- One of a pair that forms the fork of an upright hinge in the tail of a large animated figure.
- Datum: the hinge pin's axis. The pin is a 16 mm shoulder screw with a 120 mm shoulder, which ends at the fork's outer faces.
- Between the lugs turns a hub that is 103 mm long over its bearing flanges. The flanges are 28 mm across.
- The fork stands on an end plate, 68 mm wide and 128 mm high, whose face is 48 mm from the datum. The joint is permanent.
- On the far side, an equal plate swings about the pin, also 48 mm away.
- Loads on one lug: 6.7 kN along the tail, or 440 N along the pin.
- Both bores must lie in line.
- 40 a year.

Between the hub's 103 mm and the pin's 120 mm there are 8.5 mm for each lug. I take 8 mm plate, which leaves 0.5 mm of play at each side for the scatter of welding.

The outline is a 27 mm radius round the pin, spreading to a 60 mm foot, 48 mm away. The round end backs the whole bearing flange and stays 21 mm clear of the plate that swings past.

Along the tail, 6.7 kN presses on 16 × 8 mm of bore with 52 MPa and pulls the section beside it with 22 MPa. The load along the pin bends the plate the weak way: 440 N × 48 mm = 21 N·m, or 33 MPa at the foot. In S355 that leaves a wide margin for knocks.

Laser cutting gives the shape. The 16 mm bores are reamed together once both lugs are welded on, as welding would pull finished bores out of line. A hole cut at 16 mm would leave the reamer nothing to take. So the laser cuts it at 14 mm, which leaves 1 mm all round, and the pair is drilled out in line before reaming.

The model, in CadQuery:

```python
"""Fork lug, as the laser cuts it. Its 14 mm hole is drilled out and reamed to 16 mm after welding, in line with its twin's."""

import math
import cadquery as cq

PLATE = 8
BEND_PIN = 16
TO_REAM = 2    # what the laser leaves in the bore's diameter for drill and reamer
FORK_LONG = 48
KNUCKLE_WIDE = 60
KNUCKLE_RADIUS = 27

half = KNUCKLE_WIDE / 2

# where the straight flank from the foot's corner touches the round head
outward = math.atan2(-FORK_LONG, half) + math.acos(KNUCKLE_RADIUS / math.hypot(half, FORK_LONG))
x, y = KNUCKLE_RADIUS * math.cos(outward), KNUCKLE_RADIUS * math.sin(outward)

result = (
    cq.Workplane("XY")
    .moveTo(-half, -FORK_LONG)
    .lineTo(half, -FORK_LONG)
    .lineTo(x, y)
    .threePointArc((0, KNUCKLE_RADIUS), (-x, y))
    .close()
    .extrude(PLATE)
    .faces(">Z")
    .workplane(origin=(0, 0, PLATE))
    .hole(BEND_PIN - TO_REAM)
)
```
